This part ends the travel of a 3.9 t gantry on its bed. Measure from the bed's side. A steel pad is welded there, 160 mm long in the direction of travel, 38.1 high and 12.7 thick. The stop goes on the pad, which we will drill and tap to suit you.

A buffer 56 mm across, with a steel face, arrives along the pad, level with its middle, with its axis 34.9 mm from the bed's side. It takes up to 275 J in 45 mm, so reckon with 12 kN. Behind it comes the edge of a 25.4 mm steel plate, whose inner face is 63.9 mm from the bed's side. If the buffer is ever spent, that edge must land on the stop as well.

Dry, dusty hall. We need 80 a year.

The stop has to meet a buffer close to the bed and a plate edge farther out, so it is an L: a long foot with a tall nose. Laser cutting gives that profile in one pass from 25.4 mm S235 plate.

The nose ends 88 mm from the bed's side and so catches 24 of the plate's 25.4 mm. It is 52 mm thick at its top and widens toward the foot, where the corner has a 10 mm radius. The foot covers the pad's full 160 mm.

A 12 mm dowel takes the thrust: 12,000 N / 113 mm2 = 106 MPa. The buffer pushes 22 mm above the pad, and that tipping moment pulls the nearer of two M10 screws with about 3.3 kN. Their heads sit in 16.3 mm deep counterbores, drilled into the cut edge, with 18 mm of steel below them. The block is blackened.

The model, in build123d:

```python
"""Stop block. z runs level, out from the bed's side; x runs along the travel, from the face that the buffer meets; y is upright."""

from functools import cache
from build123d import *

P13 = 12.7
P25 = 25.4
CLEARANCE = {3: 3.4, 5: 5.5, 6: 6.6, 8: 9, 10: 11, 12: 13.5, 16: 17.5}  # ISO 273, medium
COUNTERBORE = {6: 11, 8: 14, 10: 17.5}
STOP_H = P25
STOP_LONG = 160
STOP_OUT = 88
STOP_LOW = 47
CUT = Mode.SUBTRACT
WAYS = {"+X": (1, 0, 0), "-X": (-1, 0, 0), "+Y": (0, 1, 0), "-Y": (0, -1, 0), "+Z": (0, 0, 1), "-Z": (0, 0, -1)}


def at(x=0, y=0, z=0, up="+Z", along=None):
    """A place whose z points `up` and whose x points `along`."""
    return Location(Plane((x, y, z), WAYS[along or ("+Y" if up[1] == "X" else "+X")], WAYS[up]))


def point(axis, a, u, v):
    return {"X": (a, u, v), "Y": (u, a, v), "Z": (u, v, a)}[axis]


def outline(*corners):
    """A sketch through corners (u, v) or (u, v, radius)."""
    with BuildSketch() as sketch:
        Polygon(*[c[:2] for c in corners], align=None)
        for u, v, radius in (c for c in corners if len(c) > 2 and c[2]):
            fillet(sketch.vertices().sort_by_distance((u, v, 0))[0], radius)
    return sketch.sketch


def prism(axis, a, b, sketch, mode=Mode.ADD):
    """Extrudes a sketch along X (drawn in y, z), Y (x, z) or Z (x, y) from a to b."""
    a, b = sorted((a, b))
    plane = {"X": Plane.YZ.offset(a), "Y": Plane.XZ.offset(-a), "Z": Plane.XY.offset(a)}[axis]
    extrude(plane * sketch, b - a, dir=WAYS["+" + axis], mode=mode)


class Screws(list):
    """The places of one set of screws. Their heads look `way` and bear at `face`; they pass `grip` before the thread takes them."""

    def __init__(self, d, way, face, grip, spots):
        super().__init__(at(*point(way[1], face, u, v), way) for u, v in spots)
        self.d, self.grip = d, grip

    def within(self, frame):
        """The same screws, as the piece that carries `frame` sees them."""
        moved = Screws(self.d, "+Z", 0, self.grip, [])
        moved.extend(frame * place for place in self)
        return moved


def bores(screws, d, start, end):
    with Locations(*[place * Pos(0, 0, -(start + end) / 2) for place in screws]):
        Cylinder(d / 2, end - start, mode=CUT)


def clear(*sets):
    for screws in sets:
        bores(screws, CLEARANCE[screws.d], 0, screws.grip)


def counterbore(screws, deep):
    clear(screws)
    bores(screws, COUNTERBORE[screws.d], -deep, 0)


def ream(deep, *sets):
    """Dowel holes, from the face that the dowels are driven in at."""
    for dowels in sets:
        bores(dowels, dowels.d, 0, deep)


STOP_SCREWS = Screws(10, "+Z", P13 + 18, 18, [(u, 0) for u in (88, 136)])
STOP_DOWEL = Screws(12, "+Z", STOP_LOW, STOP_LOW - P13, [(112, 0)])


@cache
def make_stop_block():
    with BuildPart() as part:
        prism("Y", -STOP_H / 2, STOP_H / 2, outline((0, P13), (STOP_LONG, P13), (STOP_LONG, STOP_LOW, 3), (66, STOP_LOW, 10), (52, STOP_OUT, 3), (0, STOP_OUT, 3)))
        counterbore(STOP_SCREWS, STOP_LOW - P13 - STOP_SCREWS.grip)
        ream(STOP_LOW, STOP_DOWEL)
    return part.part


result = make_stop_block()
```
